- Insulates the one dowel that sets the angle between a welding table's spindle and the reducer below it. The spindle carries 500 A, and none may pass into the dowel.
- Datum: the spindle's underside; up is positive.
- Spindle: a reamed through hole, 16 mm across and 17 deep, in cast iron.
- Dowel: 10 mm, hardened, reaching from below the spindle up to +13.
- An insulating ring lies flat on the spindle's floor at +17 and must not be lifted.
- The sleeve stays in the spindle when the joint is taken apart.
- Clamping friction carries the torque; the dowel only locates.
- 300 a year.

Between a 10 mm dowel and a 16 mm hole there is a 3 mm wall to fill with something that insulates and keeps its size. Phenolic laminate does both, and turns cleanly from rod: outside, bore and parting in one chucking, so wall and angle stay true.

The outside is 16.06 mm, a press fit, so the sleeve stays put when the spindle is lifted off. A 0.4 mm chamfer starts it in the hole. It is 16.5 mm long, which leaves it 0.5 mm below the floor, clear of the ring above, and covers the dowel's whole 13 mm with 3.5 mm to spare.

The bore is 10.10 mm, because pressing the sleeve in closes it by about as much as the interference, 0.06 mm. Bored to 10.04 mm, it would end at 9.98 mm and wouldn't take the 10 mm dowel; from 10.10 mm it ends at about 10.04 mm. It must still be tried with a 10 mm pin after pressing, and eased with a reamer if it binds.

The model, in CadQuery:

```python
"""Dowel sleeve."""

import cadquery as cq

PLAY = 0.04
GRIP = 0.02
SPINDLE_Z = 29
SPINDLE_FLOOR = 46
DOWEL_SLEEVE_D = 16
DRIVE_DOWEL_D = 10

SPINDLE_WALL = SPINDLE_FLOOR - SPINDLE_Z


def bush(bore, outside, length):
    return (
        cq.Workplane("XY")
        .circle(outside / 2)
        .extrude(length)
        .faces("<Z")
        .chamfer(0.4)
        .faces(">Z")
        .workplane()
        .hole(bore)
    )


# Pressing the sleeve in closes its bore by about the interference, 3 * GRIP, so the bore is made larger by as much
tube = bush(DRIVE_DOWEL_D + PLAY + 3 * GRIP, DOWEL_SLEEVE_D + 3 * GRIP, SPINDLE_WALL - 0.5)

result = tube
```
